Inside a servo motor, this conductor links a ring-shaped circuit board to a plug further back, and carries 5.24 A continuously and 22 A in short peaks. Take the board's top face and the shaft axis as datums. The board is 1.6 mm thick and offers a soldered 1.4 mm hole at 21 mm radius. The plug's sprung contact takes a round 1.2 mm pin at 26.2 mm radius; its mouth is 37.8 mm above the board and it accepts up to 6 mm of pin. A plastic post, whose foot is 2.4 mm high, will enclose the conductor between board and plug. We need 50,000 a year, and resin covers the board end.

Hole and contact lie 5.2 mm apart in radius, so the pin needs a step. I bend it twice, in one plane, from 1.2 mm brass wire, the size that the contact takes. The 1.13 mm² section carries 5.24 A at 4.6 A/mm²; its heating at the 22 A peak is to be tested. Tin helps the solder joint and the plug contact.

The crossing runs 1.2 mm above the board, in the middle of the post's foot, with 0.6 mm of plastic above and below. The first bend has a centreline radius of 1.2 mm and so starts exactly at the board's top: only straight wire stands in the hole. The second has 2 mm, which leaves 2 mm of straight wire between the bends for the tool to grip.

The tail stands 0.7 mm out under the board for soldering. The other end rises to 43.3 mm and enters the contact by 5.5 mm, 0.5 mm short of its end. Cut square, this end would have no lead-in, and its edge could catch on the sprung contact and scrape it. So I chamfer it by 0.3 mm all round: the tip is 0.6 mm across, and 5.2 mm of the pin's full width still lies in the contact.

The model, in CadQuery:

```python
"""Post pin. It rises from under the board, whose top is z = 0, along the post's foot and up through the post."""

import cadquery as cq

SHEET, SHEETS = 0.35, 176
STACK = SHEET * SHEETS
STACK_Z = 30.5
STACK_END_Z = STACK_Z + STACK
PILLAR_H = 7.5
BOARD_T = 1.6
BOARD_Z = STACK_END_Z + PILLAR_H
BOARD_TOP_Z = BOARD_Z + BOARD_T
POST_R = 26.2
POST_END_Z = 139
POST_L = POST_END_Z - BOARD_TOP_Z
FOOT_H = 2.4
POST_PIN_D = 1.2
POST_PIN_BENDS = (1.2, 2)
POST_PIN_PROUD = 5.5
TAIL_R, TAIL_PROUD = 21, 0.7  # where the pins are soldered

tail_bend, post_bend = POST_PIN_BENDS
way = (
    cq.Workplane("XZ")
    .moveTo(TAIL_R, -BOARD_T - TAIL_PROUD)
    .lineTo(TAIL_R, FOOT_H / 2 - tail_bend)
    .tangentArcPoint((TAIL_R + tail_bend, FOOT_H / 2), relative=False)
    .lineTo(POST_R - post_bend, FOOT_H / 2)
    .tangentArcPoint((POST_R, FOOT_H / 2 + post_bend), relative=False)
    .lineTo(POST_R, POST_L + POST_PIN_PROUD)
)

pin = (
    cq.Workplane("XY", origin=(TAIL_R, 0, -BOARD_T - TAIL_PROUD))
    .circle(POST_PIN_D / 2)
    .sweep(way)
    .faces(">Z")
    .edges()
    .chamfer(POST_PIN_D / 4)  # the lead-in for the plug's sprung contact
)

result = pin
```
